The control box of a slab lifter needs a door that is also the operator's panel. Positions are from the middle of the box's front opening, seen from outside.

The opening is 343 × 423 mm, and the door lies flush in it. A foam strip behind the frame, 1.5 to 4.5 mm from the front, seals against the door's edges. The door swings on two M6 screws at x = 157, 13 mm behind the front, between posts 420 mm apart. A stop lies 24 mm behind the front, with a 2 mm buffer.

Fittings:
- 22 mm lamps at x = 0 and ±84, height 44; 22 mm switches at the same x, height -40
- 40 mm gauge at (0, 140)
- voltmeter, 29 × 9, at (0, 83)
- latch, 20 × 64 upright, at (-127, 0)
- M5 earth screw at (152, 173)

Wet stone dust, daily use. 500 a year.

The seal presses on the door's edges, so the door needs sides, and these also stiffen it and hold the pivots. It is a pan, cut by laser from 1.5 mm stainless 304 and folded on all four sides. Bare stainless stands the wet dust without paint that hands would wear off.

At 340 × 419 mm it leaves 1.5 mm at each side of the opening. It rests on the lower pivot post, with 1 mm of room under the upper one.

The sides are 22 mm deep. That meets the buffer in front of the stop and leaves metal round the 6.3 mm pivot holes, 13 mm behind the front. Gaps of 0.2 mm at the corners let the sides fold past each other. But folding leaves the face with a notch 3 mm square at each corner, which the foam strip does not close; left open, it would let wet dust into the box. So all four corners are TIG-welded shut over the full 22 mm and ground flush, and the foam bears on a closed edge.

The panel holes are cut with the blank: 22.3 mm for lamps and switches, 40.4 for the gauge, and a slot for the latch.

CAD program (build123d, mm):

```python
"""Door.

The origin is the middle of the door's outer face, 0.5 mm below the middle of the opening;
x runs to the left as seen from outside, y up, z into the box.
BOX_Z and the heights of the fittings count from 470 mm below the middle of the opening.
"""

from build123d import *

BOX_T = 1.5
BOX_Z = 240
DOOR_W, DOOR_H, DOOR_D, HINGE_IN, HINGE_POST = 340, 419, 22, 13, 20
DOOR_MID = BOX_Z + HINGE_POST + DOOR_H / 2
HINGE_X = DOOR_W / 2 - HINGE_IN
PANEL_HOLE, GAUGE_HOLE, METER_HOLE, LATCH_HOLE, EARTH_HOLE = 22.3, 40.4, (29, 9), (20, 64), 5.3
GAUGE_AT, METER_AT, LATCH_AT, EARTH_AT = (0, 610), (0, 553), (-127, 470), (152, 643)
CONTROL_PITCH, LAMP_Z, BUTTON_Z = 84, 514, 430
LAMPS_AT = [(k * CONTROL_PITCH, LAMP_Z) for k in (-1, 0, 1)]
BUTTONS_AT = [(k * CONTROL_PITCH, BUTTON_Z) for k in (-1, 0, 1)]
DOWN = (Align.CENTER, Align.CENTER, Align.MAX)
CUT = Mode.SUBTRACT


def at(origin, z=(0, 0, 1), x=None):
    """A place whose z axis points along z."""
    return Plane(origin, x or ((1, 0, 0) if abs(z[0]) < 0.9 else (0, 1, 0)), z).location


def drill(d, depth, places):
    """Holes that go into the piece at each place, against its z axis."""
    with Locations(*places):
        Cylinder(d / 2, depth, align=DOWN, mode=CUT)


def block(xs, ys, zs, r=0, mode=Mode.ADD):
    with BuildSketch(Plane.XY.offset(zs[0])) as outline:
        with Locations((sum(xs) / 2, sum(ys) / 2)):
            RectangleRounded(xs[1] - xs[0], ys[1] - ys[0], r) if r else Rectangle(xs[1] - xs[0], ys[1] - ys[0])
    extrude(outline.sketch, zs[1] - zs[0], mode=mode)


def pan(w, h, depth, t):
    """A folded pan, open toward +z, inside radius t; its corners are welded shut and ground flush."""
    with BuildPart() as room:
        block((t - w / 2, w / 2 - t), (t - h / 2, h / 2 - t), (t, depth))
        fillet(room.edges().group_by(Axis.Z)[0], t)
    with BuildPart() as shell:
        block((-w / 2, w / 2), (-h / 2, h / 2), (0, depth))
        fillet(shell.edges().group_by(Axis.Z)[0], 2 * t)
        add(room.part, mode=CUT)
    add(shell.part)


def door_cutouts():
    """Seen from inside the box."""
    spot = lambda p: (-p[0], p[1] - DOOR_MID)
    with BuildSketch() as cutouts:
        for d, places in ((PANEL_HOLE, LAMPS_AT + BUTTONS_AT), (GAUGE_HOLE, [GAUGE_AT]), (EARTH_HOLE, [EARTH_AT])):
            with Locations(*map(spot, places)):
                Circle(d / 2)
        with Locations(spot(METER_AT)):
            Rectangle(*METER_HOLE)
        with Locations(spot(LATCH_AT)):
            SlotOverall(LATCH_HOLE[1], LATCH_HOLE[0], rotation=90)
    return cutouts.sketch


DOOR_PIVOT_HOLE = 6.3

with BuildPart() as door:
    pan(DOOR_W, DOOR_H, DOOR_D, BOX_T)
    extrude(door_cutouts(), BOX_T, mode=CUT)
    drill(DOOR_PIVOT_HOLE, BOX_T, [at((-HINGE_X, way * DOOR_H / 2, HINGE_IN), (0, way, 0)) for way in (-1, 1)])

result = door.part
```
